On the ridge of an unmanned catamaran, one plate carries the wing's bearing column above and the gear case below, and closes the case.

Datum: the wing's axis at the plate's underside; x across, y aft.

- Two rails, 40 mm wide, centred at x ±180. M8 bolts at y -130 and 85 on each.
- Column: 66 mm pilot, 124 mm flange, eight M8 on a 108 mm circle, the first at 22.5°.
- Case: M5 every 45° from 90° to 270° on a 204 mm circle, and at (66, ±96) and (140, ±55). 6 mm dowels at (140, 0) and at 157.5° on that circle.
- M16 vent over the grease space, which reaches 96 mm from the axis.
- Camera: M5 at (-40, -224) and (-40, -120). Stop button: M5 at (6, -228) and (58, -228).
- Gale: 955 N sideways, 1010 mm above the column's seat.
- Salt spray; 12 a year.

The gale puts 955 x 1.01 = 965 N m on the plate. Each rail answers with 965 / 0.36 = 2.7 kN, and at the edge of the column's flange, 118 mm from the bolts, that bends the plate with 316 N m. Over its 262 mm of width, 8 mm gives 113 MPa, without counting the case below. That is under half of what 6061-T6 yields at. With 6 mm it would be 200 MPa, so I keep 8, which also gives the M8 screws a full diameter of thread.

The plate is 396 mm wide over the rails. Ahead of the rails' bolts it narrows to a 220 mm nose that carries camera and stop button, so they need no brackets. The vent is at y 80, between the column's flange and the wall of the case.

Laser cutting gives the outline. The 66 mm pilot is then milled and the dowel holes reamed, because they set the column over the gears.

The model, in OpenSCAD:

```openscad
// Drive plate.

$fn = 96;

SIDES = [-1, 1];
CLEAR_5 = 5.5;
CLEAR_8 = 9;

function ring_of(count, circle, start = 0) =
    [for (k = [0 : count - 1]) let (a = start + 360 * k / count) circle / 2 * [cos(a), sin(a)]];

BAR_W = 40;
RIDGE_X = 180;
DRIVE_BOLTS = [for (i = SIDES, y = [-130, 85]) [i * RIDGE_X, y]];
CASE_R = 108;
LID_T = 8;
LID_PILOT = 66;
LID_NOSE = -249;
LID_RING = ring_of(8, 204);
LID_SCREWS = concat(
    [for (k = [2 : 6]) LID_RING[k]],
    [for (p = [[66, 96], [140, 55]], j = SIDES) [p.x, j * p.y]]
);
LID_DOWELS = [[140, 0], ring_of(1, 204, 157.5)[0]];
LID_VENT = [0, 80];
SLEEVE_SCREWS = ring_of(8, 108, 22.5);
CAMERA_AT = [-40, -172];
STOP_AT = [32, -228];
CAMERA_SCREWS = [[0, -52], [0, 52]];
STOP_SCREWS = [[-26, 0], [26, 0]];

module pierce(points, d) {
    for (p = points)
        translate(p) circle(d = d);
}

module lid_outline() {
    wing = RIDGE_X + BAR_W / 2 - 2;
    half = [[wing, CASE_R + 2], [wing, -152], [110, -152], [110, LID_NOSE]];
    fillet = 12;

    // rounds the outer and the inner corners
    offset(r = fillet) offset(r = -2 * fillet) offset(delta = fillet)
        polygon(concat(half, [for (k = [len(half) - 1 : -1 : 0]) [-half[k].x, half[k].y]]));
}

module lid_holes() {
    pierce(LID_SCREWS, CLEAR_5);
    pierce(LID_DOWELS, 6.05);  // reamed

    // tapped through, at the major diameter of the thread
    pierce(SLEEVE_SCREWS, 8);
    pierce([LID_VENT], 16);
    translate(CAMERA_AT) pierce(CAMERA_SCREWS, 5);
    translate(STOP_AT) pierce(STOP_SCREWS, 5);
}

module drive_plate() {
    linear_extrude(LID_T)
        difference() {
            lid_outline();
            pierce(DRIVE_BOLTS, CLEAR_8);
            circle(d = LID_PILOT);
            lid_holes();
        }
}

drive_plate();
```
